The scissor links of a robot's gripper need a pivot pin, twelve in each robot and 720 a year. It passes a link, a centre piece 20 mm wide, give or take 0.5, and a second link. The links have reamed 8 mm holes and the centre piece an 8.1 mm opening, which in half the places is a slot that the pin slides along. The links are plate with its rolled faces, 6 mm thick but anywhere from 5.7 to 6.3. They must always go on, and must never cover whatever retains the pin. The worst load is about 500 N across the pin, taken by the centre piece and shared by both links. There is talc about, no oil is allowed near green rubber, and a fitter must be able to take the pin out again.

The thickest pieces make a stack of 20.5 + 2 x 6.3 = 33.1 mm. The pin allows 33.3 mm between its head and its groove, so the clip always finds the groove free. With the thinnest pieces the pin floats by about 2.4 mm, which a pivot stands.

One end has a 12 mm head, 2 mm high. The other has a 6 mm groove for an E-clip, so the pin comes out with a screwdriver. The shank is 7.97 mm, an easy running fit in an 8 mm hole.

With 250 N on each link and the load spread over the 20 mm centre, bending is about 2.2 N m, or 43 MPa. Wear decides the material, since the pin runs dry and slides in a slot. Stainless 420, bought quenched and tempered to 600 MPa yield, resists rust and can still be turned, so nothing is hardened or plated afterwards.

CAD program (CadQuery, mm):

```python
"""Long pin."""

import cadquery as cq

LUG_W = 20
OUTER_LINK_T = 6
PIN_D = 8
PIN_PLAY = 0.03
PIN_HEAD = 12
PIN_HEAD_H = 2
PIN_TIP = 1.5
PAIR_PLAY = 0.6
E_CLIP = (6, 12, 0.7)  # DIN 6799: groove, outside, thickness
PAIR_HALF = LUG_W / 2 + PAIR_PLAY + OUTER_LINK_T

grip = 2 * PAIR_HALF

shank, groove, half = (PIN_D - PIN_PLAY) / 2, E_CLIP[0] / 2, grip / 2 + 0.05
clip = half + E_CLIP[2] + 0.05
grooved = [(shank, half), (groove, half), (groove, clip), (shank, clip), (shank, clip + PIN_TIP - 0.4), (shank - 0.4, clip + PIN_TIP), (0, clip + PIN_TIP)]
headed = [(0, -half - PIN_HEAD_H), (PIN_HEAD / 2 - 0.4, -half - PIN_HEAD_H), (PIN_HEAD / 2, 0.4 - half - PIN_HEAD_H), (PIN_HEAD / 2, -half), (shank, -half)]

result = cq.Workplane("XZ").polyline(headed + grooved).close().revolve(360, (0, 0, 0), (0, 1, 0))
```
